A chamber's gate rises, is stopped, then pressed on the wall by cams in a beam behind. We need the part that carries the rollers for both jobs, 30 a year.

Measure out from the mounting face and up from the stopped gate's top.

- Mounting: four M4 threads behind the face, 12 apart, at height 6.5.
- Gate: 18 thick, arrives 0.7 out, then moves 3.2 inward.
- Stop rollers: two, 13 across, M5 studs 13 long, axis 8.7 out, resting on the gate.
- Beam: from 20.5 to 50.5 out, top at 5.9.
- Back rollers: two, 19 across, M8 studs 20 long, axis 60.1 out at height 1.

A sheet roof lies at 17.5, its bend of radius 2.5 in the corner by the face. A sensor stands 72.5 out.

The gate pushes up with 1,257 N. The beam pushes outward with at most 1,257 / tan 15° = 4.7 kN. Room air.

The rollers sit on both sides of the beam and the only fixing is at the wall, so the part is a bridge. It is milled from solid 6061-T6, 100 wide, with the roller studs screwed into its ends.

The wall foot is 15 thick and ends 1.5 above the gate. It holds the M5 threads and the four screw holes. The outer leg, also 15 thick, hangs down to hold the M8 threads level with the back rollers, 2 clear of the beam.

Between them runs a web 6.5 thick, 4.6 above the beam and 0.5 under the roof. The outward push acts 12.75 below its middle, so the web sees 4,700 x 12.75 / 704 mm³ in bending plus 4,700 / 650 mm² in tension: 92 MPa. The alloy yields at about 275.

The upper corner at the wall is stepped back by 2 x 2, since a square one would foul the roof's bend.

CAD program (CadQuery, mm):

```python
"""Stop block. A bridge over the shut gate: one pair of rollers stops the gate, the other backs the beam against the seal's push.
The origin is the middle of the stop rollers' axis, 8.7 out from the mounting face and 6.5 above the stopped gate's top; x runs toward the wall, z up"""

import cadquery as cq


def spaced(count, pitch):
    return [(k - (count - 1) / 2) * pitch for k in range(count)]


CLEARANCE = {3: 3.4, 4: 4.5, 5: 5.5, 6: 6.6, 8: 9}
CHAMBER_LEFT = -260
SLIT_Z = 600
GATE_H = 70
GATE_T = 18
GATE_GAP = 3.2
GATE_X = CHAMBER_LEFT - GATE_GAP - GATE_T
BEAM_X = -298
BEAM_T = 30
STOP_ROLLER, BACK_ROLLER, BACK_ROLLER_PLAY = (13, 9, 5, 13), (19, 11, 8, 20), 0.1  # across, wide, stud and its length
STOP_BLOCK_W, STOP_BLOCK_T, STOP_FOOT, STOP_WEB, STOP_REBATE, STOP_SCREWS = 100, 15, 5, (4, 10.5), 2, spaced(4, 12)
STOP_X, STOP_Z = GATE_X + 10, SLIT_Z + GATE_H / 2 + STOP_ROLLER[0] / 2
BACK_ROLLER_X, BACK_ROLLER_Z = BEAM_X - (BEAM_T + BACK_ROLLER[0]) / 2 - BACK_ROLLER_PLAY, 636
BRACKET_T = 2.5

wall, half, (under, top) = CHAMBER_LEFT - BRACKET_T - STOP_X, STOP_BLOCK_W / 2, STOP_WEB
x, z, leg = BACK_ROLLER_X - STOP_X, BACK_ROLLER_Z - STOP_Z, STOP_BLOCK_T / 2

stop = (
    cq.Workplane("XZ")
    .polyline([
        (x - leg, z - leg),
        (x + leg, z - leg),
        (x + leg, under),
        (wall - STOP_BLOCK_T, under),
        (wall - STOP_BLOCK_T, -STOP_FOOT),
        (wall, -STOP_FOOT),
        (wall, top - STOP_REBATE),
        (wall - STOP_REBATE, top - STOP_REBATE),
        (wall - STOP_REBATE, top),
        (x - leg, top),
    ])
    .close()
    .extrude(half, both=True)
)

screw_holes = (
    cq.Workplane("YZ", origin=(wall, 0, 0))
    .pushPoints([(y, 0) for y in STOP_SCREWS])
    .circle(CLEARANCE[4] / 2)
    .extrude(-STOP_BLOCK_T)
)
stop = stop.cut(screw_holes)

# Tapped holes, drawn at the thread's major diameter.
for y, way in ((-half, -1), (half, 1)):
    for at, (*_, d, length) in (((0, y, 0), STOP_ROLLER), ((x, y, z), BACK_ROLLER)):
        stop = stop.cut(cq.Workplane("XZ", origin=at).circle(d / 2).extrude(way * (length + 2)))

result = stop
```
